Two 6 mm air tubes climb from a slab lifter's handle to its tilt cylinder, which swings by 4 degrees, and they need one fixed point on the right leg from which they can bow freely. The leg is a tube 50 mm wide and 25 mm deep with a 3 mm wall, leaning 8.4 degrees; from a datum on the middle line of its front face, the pair must be held 47 mm inboard, 17 mm behind that face and 36 mm further down, running along the leg, and a plain pin, 4 mm thick and 12 mm long, stands on the front of the part 42 mm inboard and 28 mm down. The tubes pull only lightly, but everything gets wet and dusty; 300 a year are needed.

The tubes have to be held beside the leg, 19 mm clear of its inner face, so a bracket must reach inward and then offer them a surface to lie along. One sheet with one fold does both. I chose 2 mm stainless 304, laser-cut, because it stays wet and then needs no coating.

The front is 77 mm wide, from the leg's outer edge to the fold. The flap runs 44 mm back from there, and its inner face lies 50 mm from the leg's middle line. The tie draws the two 6 mm tubes side by side onto the flap, so their middle lies 3 mm nearer the leg, at the 47 mm asked. A front 80 mm wide would hold them at 50 mm, 3 mm too far inboard.

A cable tie holds them through two 5 mm holes, 13.5 mm apart, so it closes tightly round the pair. Two M3 screws, 42 mm apart along the leg, go into threads in its 3 mm wall and stop the guide from turning. The top edge of the front is cut level although the leg leans.

The model, in FreeCAD:

```python
"""Hose guide. Origin: on the leg's front face and middle line, at the guide's top edge; z runs up the leg."""

from math import radians, sqrt, tan

import FreeCAD as App
import Part
from FreeCAD import Vector

CLEAR_M3 = 3.4
LEG_W = 50
LEG_LEAN = 8.4
GUIDE_W = 77  # holds the middle of the two tubes, side by side on the flap, 47 inboard
GUIDE_H = 70
GUIDE_BACK = 42
GUIDE_T = 2
GUIDE_SCREWS = (-14, -56)  # along the leg from the guide's top edge
GUIDE_TIE, TIE_SPAN, TIE_HOLE = (17, -36), 13.5, 5  # the cable tie: behind the leg's face, along the leg
X = Vector(1, 0, 0)
Y = Vector(0, 1, 0)
Z = Vector(0, 0, 1)


def line(a, b):
    return Part.LineSegment(Vector(*a), Vector(*b)).toShape()


def bend(x, y, r):
    """The quarter arc of a fold around (x, y), from its -x side to its -y side."""
    m = r * sqrt(0.5)
    return Part.Arc(Vector(x - r, y, 0), Vector(x - m, y - m, 0), Vector(x, y - r, 0)).toShape()


inner, slope = LEG_W / 2 - GUIDE_W, tan(radians(LEG_LEAN))
flat = inner + 2 * GUIDE_T

# The section of folded sheet: the inside radius is GUIDE_T
section = Part.Wire([
    line((inner, GUIDE_BACK), (inner, GUIDE_T)),
    bend(flat, GUIDE_T, 2 * GUIDE_T),
    line((flat, -GUIDE_T), (LEG_W / 2, -GUIDE_T)),
    line((LEG_W / 2, -GUIDE_T), (LEG_W / 2, 0)),
    line((LEG_W / 2, 0), (flat, 0)),
    bend(flat, GUIDE_T, GUIDE_T),
    line((inner + GUIDE_T, GUIDE_T), (inner + GUIDE_T, GUIDE_BACK)),
    line((inner + GUIDE_T, GUIDE_BACK), (inner, GUIDE_BACK)),
])
section.translate(Z * -GUIDE_H)
guide = Part.Face(section).extrude(Z * (GUIDE_H - flat * slope))

corners = [(flat, -flat * slope), (LEG_W, -LEG_W * slope), (LEG_W, -flat * slope)]  # the top edge is level
outline = Part.makePolygon([Vector(x, -2 * GUIDE_T, z) for x, z in corners + corners[:1]])
guide = guide.cut(Part.Face(outline).extrude(Y * (4 * GUIDE_T)))

for along in GUIDE_SCREWS:
    guide = guide.cut(Part.makeCylinder(CLEAR_M3 / 2, GUIDE_T, Vector(0, 0, along), -Y))

for side in (-1, 1):
    at = Vector(inner, GUIDE_TIE[0] + side * TIE_SPAN / 2, GUIDE_TIE[1])
    guide = guide.cut(Part.makeCylinder(TIE_HOLE / 2, GUIDE_T, at, X))

result = guide
Part.show(result)
```
